Subject: chords of the front shelf truss

This truss runs between two corner collars of a cart shelf. The collars are steel tubes 33.5 mm in outside diameter and 40 mm tall, with upright axes 1,185 mm apart. Upper and lower chord lie 12 mm above and below the collars' mid-height, and 9 mm outboard of the line through their axes. Both join the collars for good.

A 4 mm zigzag wire joins the two chords. Its last contact with the lower chord is 549 mm from mid-span, and nearly all the end shear crosses from there to the collar in that chord.

Half of a 200 kg shelf load, 981 N, is spread along the truss. It is used in dry halls and wiped often. We need 40,000 chords a year, and I would like one part number for both.

At the collars the truss carries about 981 × 1.157 / 12 = 95 Nm, so each chord takes 95 / 0.024 = 3.9 kN. The lower one also bends over the last 29 mm, by 490 × 0.029 / 2 = 7.2 Nm. In 8 mm round wire that gives 78 + 143 = 221 MPa. A 6.35 mm wire would reach 411 MPa, past the 355 of S355.

The material is S355 wire, straightened from coil and cut. It is MIG-welded to the collars and plated with the finished shelf.

Because the chord passes 9 mm outboard of the collar axes, it meets the round collar at a slant. Each end is cut at 32.5°, the angle whose sine is 9 / 16.75, so the flat cut is tangent to the collar, with under 0.7 mm of gap at its edges for the weld to fill. The length is 1,156.7 mm on the axis. Both ends mirror each other and nothing marks a top or bottom, so one part does for both chords.

CAD program (OpenSCAD, mm):

```openscad
// Front rod.

$fn = 96;

SPAN_Y = 1185;
COLLAR_D = 33.5;
OUTSET = 9;
FRONT_ROD_D = 8;  // heavier than the end trusses' rods, as the long trusses alone carry the shelf's 200 kg into the collar welds
ROD_MITRE = asin(2 * OUTSET / COLLAR_D);  // the rods meet their collars outboard of the posts' axes

function rod_half(span) = span / 2 - COLLAR_D / 2 * cos(ROD_MITRE);

module rod(span, d) {
    half = rod_half(span);
    slant = d * tan(ROD_MITRE);

    intersection() {
        rotate([0, 90, 0])
            cylinder(h = span, d = d, center = true);

        // the mitred outline, seen from above and wider than the rod
        linear_extrude(height = 2 * d, center = true)
            polygon([
                [-half + slant, -d],
                [half - slant, -d],
                [half + slant, d],
                [-half - slant, d]
            ]);
    }
}

rod(SPAN_Y, FRONT_ROD_D);
```
